Please design the top of a steel floor stand that carries a hand-cranked sheet roller. Take the centre of its upper surface as datum.

- Four upright angle legs stand at its corners. Their outer faces lie at ±552.5 mm lengthwise and ±125 mm crosswise, each face is 54 mm wide, and they end 5 mm below the datum.
- Each leg face takes one M8 bolt, 27 mm from the leg's corner and 27 mm below the datum.
- The roller's base lies flat on top and is held by four M10 bolts at ±495 and ±109 mm. Their flange nuts, 22 mm across, go on from below.

The roller weighs about 85 kg, and a hand pushes its crank with 155 N up to 370 mm above the datum. Dry workshop, some knocks. 600 a year.

The legs have to be tied together at the top and the machine's bolts held close to them. One folded sheet does both: S235, 2.5 mm thick, laser cut, with four rims bent down, then powder coated. At 600 a year a press brake suits it; a press tool wouldn't pay.

The rims wrap the legs' outer faces, which makes the tray 1110 x 255 mm. They are 54 mm deep, so the M8 bolts sit at mid-depth, in 9 mm holes. Each leg is bolted to two rims at right angles, so the corners need no weld; they are relieved for bending and keep a 0.5 mm gap.

The four 11 mm holes for the machine lie 16 mm inside the long rims. A 22 mm nut there clears the inside bend by 2.6 mm, and only about 210 N of the machine's weight rests near each, close to a leg.

The model, in CadQuery:

```python
"""Stand top."""

import cadquery as cq

STAND_L = 1110
STAND_W = 255
TRAY_T = 2.5
TOP_RIM = 54
CORNER_GAP = 0.5
LEG_X, LEG_Y = STAND_L / 2 - TRAY_T, STAND_W / 2 - TRAY_T
BOLT_IN = 27  # from the leg's corner
CLEAR = {6: 6.6, 8: 9, 10: 11, 12: 13.5}  # ISO 273 clearance holes
HOLD_DOWN = (990, 218)
SIDES = (-1, 1)


def folded(plane, span, rim, t):
    """The section of a sheet folded up into a rim at each end."""
    half = span / 2
    return (
        cq.Workplane(plane)
        .moveTo(-half, rim)
        .lineTo(-half, 2 * t)
        .tangentArcPoint((-half + 2 * t, 0), relative=False)
        .lineTo(half - 2 * t, 0)
        .tangentArcPoint((half, 2 * t), relative=False)
        .lineTo(half, rim)
        .lineTo(half - t, rim)
        .lineTo(half - t, 2 * t)
        .tangentArcPoint((half - 2 * t, t), relative=False)
        .lineTo(-half + 2 * t, t)
        .tangentArcPoint((-half + t, 2 * t), relative=False)
        .lineTo(-half + t, rim)
        .close()
    )


def channel(plane, across, span, run, reach, rim):
    """The floor with one pair of rims, bolted through along the normal of across."""
    t = TRAY_T
    wall = (span - t) / 2
    rims = (
        cq.Workplane(plane)
        .pushPoints([(s * wall, rim / 2 + t) for s in SIDES])
        .rect(t, rim - 2 * t)
        .extrude(run / 2 - t - CORNER_GAP, both=True)
    )
    bolts = (
        cq.Workplane(across)
        .pushPoints([(s * (reach - BOLT_IN), rim / 2) for s in SIDES])
        .circle(CLEAR[8] / 2)
        .extrude(span, both=True)
    )
    return folded(plane, span, rim, t).extrude(run / 2 - 2 * t, both=True).union(rims).cut(bolts)


def tray(length, width, rim):
    """Lies upside down: four rims with relieved corners, and a bolt hole at each end of each."""
    long_rims = channel("YZ", "XZ", width, length, LEG_X, rim)
    short_rims = channel("XZ", "YZ", length, width, LEG_Y, rim)
    return long_rims.union(short_rims)


hold_down_holes = (
    cq.Workplane("XY")
    .rarray(*HOLD_DOWN, 2, 2)
    .circle(CLEAR[10] / 2)
    .extrude(TRAY_T, both=True)
)

result = tray(STAND_L, STAND_W, TOP_RIM).cut(hold_down_holes)
```
